- Each robot has a fuel tank and an oil tank, both of 3 mm mild steel, standing on the hull's 6.35 mm floor. This part is the threaded drain under each tank.
- It sits under a 24 mm hole in the tank's floor and reaches down through a 60 mm hole in the hull.
- The plug is G1/2 with 14 mm of thread. Its sealing washer is 28.6 mm across and 2.5 thick, and its head is 4 mm high.
- Below the hull a guard ring stands 19 mm deep. Inside, it is 60 mm wide for the first 10 mm, then a lip narrows it to a 36 mm mouth, through which plug and seal are fitted. The plug's head should stay at least 5 mm inside it.
- Hardly any pressure, but no leak is allowed.
- The shop makes 60 a year.

The tank's 3 mm floor is too thin for a G1/2 thread, so a thick ring is welded under it.

Plate of 12.7 mm suits both ends of the job. The plug reaches 14 - 2.5 = 11.5 mm into it, so nearly all its thread is used and its tip stays inside the ring. The ring ends 6.35 mm below the hull, 3.65 short of the guard's lip. With seal and head the plug reaches 12.8 mm, which leaves 6 mm inside the guard.

The outside is 46 mm. That leaves 7 mm of room all round in the hull's hole, for a 3 mm weld and a tank that isn't placed exactly, and a flat face well beyond the 28.6 mm seal. The guard's mouth sets the limit: the seal passes it with (36 - 28.6) / 2 = 3.7 mm all round, so the drain may be off centre by no more than that.

It is mild steel S235 like the tank, for an easy weld. The laser cuts both circles, the inner one at 18 mm, and the bore is then drilled to 19 mm and tapped G1/2. The program draws the bore at the thread's outside diameter, 20.96 mm; cut to that size, it would leave nothing to tap.

CAD program (CadQuery, mm):

```python
"""Drain boss."""

import cadquery as cq

T12 = 12.7
G_HALF = (20.96, 1.814)
DRAIN_BOSS_D = 46

result = (
    cq.Workplane("XY")
    .circle(DRAIN_BOSS_D / 2)
    .circle(G_HALF[0] / 2)
    .extrude(T12)
)
```
